A launcher's frame and carriage need one common bracket for square joints, 680 a year, used outdoors between 35 mm slotted profiles, between tapped plates, or from one to the other. Each joint has one M5 screw in each face, 18 mm from the corner and on the profile's centre line, and both screws are tightened with a hexagon key after the bracket is in place. The hardest-worked pair sits behind the carriage's crossbar and shares up to 2.1 kN as the carriage is braked, which presses the bar into the corner.

With 17 in every launcher, the bracket has to be quick to make. Stock aluminium angle, 30 × 30 × 3 mm, needs only a saw cut and two holes drilled in a jig. Tumbling takes off the burrs before anodising.

It is cut 30 mm wide, so it stays inside the 35 mm profile and still bears on both sides of the slot. That width keeps the joint square.

The holes are 5.5 mm, 18 mm from the corner. An M5 cap head on one leg stands 8 mm out from the corner, and the head on the other begins at 13.7 mm, so the heads and the key clear each other.

In the stop each bracket of the loaded pair takes up to 1,050 N. The bar pushes close to the corner, where the leg hardly bends, and the other leg holds by its screw. If friction is ignored, the hole's edge bears 1,050 / (5 × 3) = 70 MPa, which 6063-T6 takes easily.

CAD program (CadQuery, mm):

```python
"""Corner bracket. The corner lies along z, the legs along x and y."""

import cadquery as cq

BRACKET_LEG, BRACKET_WALL, BRACKET_WIDTH, BRACKET_HOLE_AT = 30, 3, 30, 18
CLEARANCE = {2: 2.4, 2.5: 2.9, 3: 3.4, 4: 4.5, 5: 5.5, 6: 6.6}

leg, wall = BRACKET_LEG, BRACKET_WALL
bracket = (
    cq.Workplane("XY")
    .polyline([(0, 0), (leg, 0), (leg, wall), (wall, wall), (wall, leg), (0, leg)])
    .close()
    .extrude(BRACKET_WIDTH / 2, both=True)
)
hole_x = cq.Workplane("XZ").center(BRACKET_HOLE_AT, 0).circle(CLEARANCE[5] / 2).extrude(-wall)
hole_y = cq.Workplane("YZ").center(BRACKET_HOLE_AT, 0).circle(CLEARANCE[5] / 2).extrude(wall)

result = bracket.cut(hole_x).cut(hole_y)
```
